At the back of a small drone, one piece must hold the video aerial up and take the tug when someone pulls the battery plug, so that the leads' solder joints don't. With the centre of the frame plate's top face as datum and y aft, the 2.5 mm plate offers an M2 screw into a 3.5 mm pillar below at (0, 57) mm and an open rear notch 14.8 mm wide from y 61 to the edge at y 69, with 1.5 mm corner radii; two 2.2 mm battery leads go down through that notch. The aerial is a 1.5 mm whip with 47 mm free above its holder, the craft flies pitched nose-down, crashes are frequent, and the yearly need is 3,000.

TPU lets the aerial's mast bend in a crash and lets the leads snap in. It is moulded in two side halves.

The heel slides into the notch from behind with 0.1 mm play a side. Lips over and under the plate reach 2.6 mm past each notch wall, so they take a tug up or down and one screw is enough. The screw's seat is bored 3 mm for a metal sleeve, since soft plastic would creep under the clamp.

Two open eyes of 2.0 mm grip the 2.2 mm leads; once the heel is home, the notch walls close them. That grip alone is too weak for the tug. Silicone insulation about 0.5 mm thick, squeezed by 0.1 mm, presses with some 0.6 MPa on 11 mm² in each eye; at a friction of 0.5 the two eyes hold about 7 N, and a plug of this size can take 20 N to part. So a 2.5 mm wide cable tie is drawn tight round each lead just under its eye, once the heel is home: it can't pass the eye, and hands the tug to the heel. Drawn to 10 N, it presses on the lead with 2π × 10 = 63 N and at the same friction holds 31 N, so either tie can take the whole tug. The heel leaves at least 1.3 mm beside the lead for the tie's 1 mm band; the tie's head lies outward, under the plate.

The mast leans back 35°, so the whip comes nearer upright when the craft pitches forward. It grips the aerial in a 1.3 mm channel, open at the flank through a 1.0 mm slit, which the mould can form without a long slanted pin. A hole cored from below thins the heel.

The part in CadQuery (millimetres):

```python
"""Tail holder."""

from math import cos, radians, sin, tan
import cadquery as cq

HEAD_D = 3.5
PLATE_T = 2.5
TAIL_Y = 57.0
REAR_EDGE = 69.0
DRAFT = 1.0
MAST_TILT, MAST_TOP, MAST_HALF, MAST_T, MAST_L = 35.0, (78.0, 10.5), 4.6, 8.4, 16.0
AERIAL_X = -3.2
AERIAL_GRIP = 1.3
AERIAL_SLIT = 1.0
TAB_R, TAB_H, TAB_FLOOR = 3.8, 3.3, 1.5
SPACER_D = 3.0  # a steel sleeve in the tab takes the screw's clamp
NOTCH_HALF, NOTCH_PLAY, HEEL_HALF, HEEL_Y, HEEL_H = 7.4, 0.1, 10.0, (66.0, 76.0), 2.4
LIP_T, TONGUE_Y, HOLLOW_AT, HOLLOW_D, HOLLOW_TOP = 1.8, 59.2, (0.6, 72.4), 3.8, 4.0  # the heel's lips under the plate and its cored hole
NOTCH_Y, NOTCH_R = 61.0, 1.5
EYE_D = 2.0  # the eyes place the battery leads; a cable tie round each lead, under its eye, takes the tug
EYE_MOUTH = 1.6
EYE_X = 5.1
EYE_Y = 63.6

MAST_FACE = cq.Plane(origin=(0, *MAST_TOP), xDir=(1, 0, 0), normal=(0, sin(radians(MAST_TILT)), cos(radians(MAST_TILT))))


def tail_seat(reach=10):
    """The bore of the screw's sleeve and the room for its head, open upward."""
    bore = cq.Workplane("XY", origin=(0, TAIL_Y, 0)).circle(SPACER_D / 2).extrude(TAB_FLOOR)
    head = cq.Workplane("XY", origin=(0, TAIL_Y, TAB_FLOOR)).circle(HEAD_D / 2 + 0.2).extrude(reach)
    return bore.union(head)


def tail_core(reach=10):
    """The hole that thins the heel, open downward."""
    cone = cq.Solid.makeCone(
        HOLLOW_D / 2,
        HOLLOW_D / 2 + reach * tan(radians(DRAFT)),
        reach,
        pnt=cq.Vector(*HOLLOW_AT, HOLLOW_TOP),
        dir=cq.Vector(0, 0, -1),
    )
    return cq.Workplane(obj=cone)


def make_tail():
    """A screwed tab, a raked mast for the video aerial, and a heel that slides into the plate's rear notch, with lips over and under the plate."""
    under, flank = -PLATE_T - LIP_T, NOTCH_HALF - NOTCH_PLAY

    plate_gap = cq.Workplane("XY", origin=(0, 0, -PLATE_T)).box(
        2 * HEEL_HALF, REAR_EDGE + NOTCH_PLAY, PLATE_T, centered=(True, False, False)
    )
    heel = (
        cq.Workplane("YZ")
        .polyline([(HEEL_Y[0], under), (HEEL_Y[1], under), (HEEL_Y[1], HEEL_H), (REAR_EDGE + 0.5, HEEL_H), (HEEL_Y[0] + 0.6, 1.2), (HEEL_Y[0], -PLATE_T)])
        .close()
        .extrude(HEEL_HALF, both=True)
        .edges("|X and >Y")
        .fillet(0.8)
        .cut(plate_gap)
    )
    tongue = (
        cq.Workplane("YZ")
        .polyline([(TONGUE_Y, under), (REAR_EDGE, under), (REAR_EDGE, -PLATE_T), (TONGUE_Y + 0.6, -PLATE_T), (TONGUE_Y, -PLATE_T - 0.6)])
        .close()
        .extrude(TAB_R - 1.2, both=True)
    )
    # the notch's walls close the eyes once the heel is in
    eyes = (
        cq.Workplane("XY")
        .pushPoints([(-EYE_X, EYE_Y), (EYE_X, EYE_Y)])
        .circle(EYE_D / 2)
        .extrude(-PLATE_T)
        .pushPoints([(-1.5 * EYE_X, EYE_Y), (1.5 * EYE_X, EYE_Y)])
        .rect(EYE_X, EYE_MOUTH)
        .extrude(-PLATE_T)
    )
    web = (
        cq.Workplane("XY", origin=(0, NOTCH_Y + NOTCH_PLAY, -PLATE_T))
        .box(2 * flank, REAR_EDGE + 1 - NOTCH_Y - NOTCH_PLAY, PLATE_T, centered=(True, False, False))
        .edges("|Z and <Y")
        .fillet(NOTCH_R)
        .cut(eyes)
    )
    heel = heel.union(tongue).union(web)

    mast = cq.Workplane(MAST_FACE).rect(2 * MAST_HALF, MAST_T).extrude(-MAST_L).edges().fillet(0.8)
    tab = cq.Workplane("XY", origin=(0, TAIL_Y, 0)).circle(TAB_R).extrude(TAB_H).faces(">Z").edges().fillet(0.8)
    rib = (
        cq.Workplane("YZ")
        .polyline([(TAIL_Y, 0), (REAR_EDGE, 0), (REAR_EDGE + 3.6, TAB_H + 6), (EYE_Y + 0.5, TAB_H - 0.6), (TAIL_Y, TAB_H - 0.9)])
        .close()
        .extrude(TAB_R - 0.4, both=True)
    )
    below = cq.Workplane("XY", origin=(0, REAR_EDGE, under)).rect(60, 60).extrude(-20)

    # a clip channel in the flank instead of a slanted bore
    channel = (
        cq.Workplane(MAST_FACE)
        .center(AERIAL_X, 0)
        .circle(AERIAL_GRIP / 2)
        .extrude(-2 * MAST_L)
        .moveTo(-HEEL_HALF / 2, 0)
        .rect(HEEL_HALF, AERIAL_SLIT)
        .extrude(-2 * MAST_L)
    )
    return (
        mast.union(rib)
        .union(tab)
        .union(heel)
        .cut(below)
        .cut(tail_seat())
        .cut(tail_core())
        .cut(channel)
    )


result = make_tail()
```
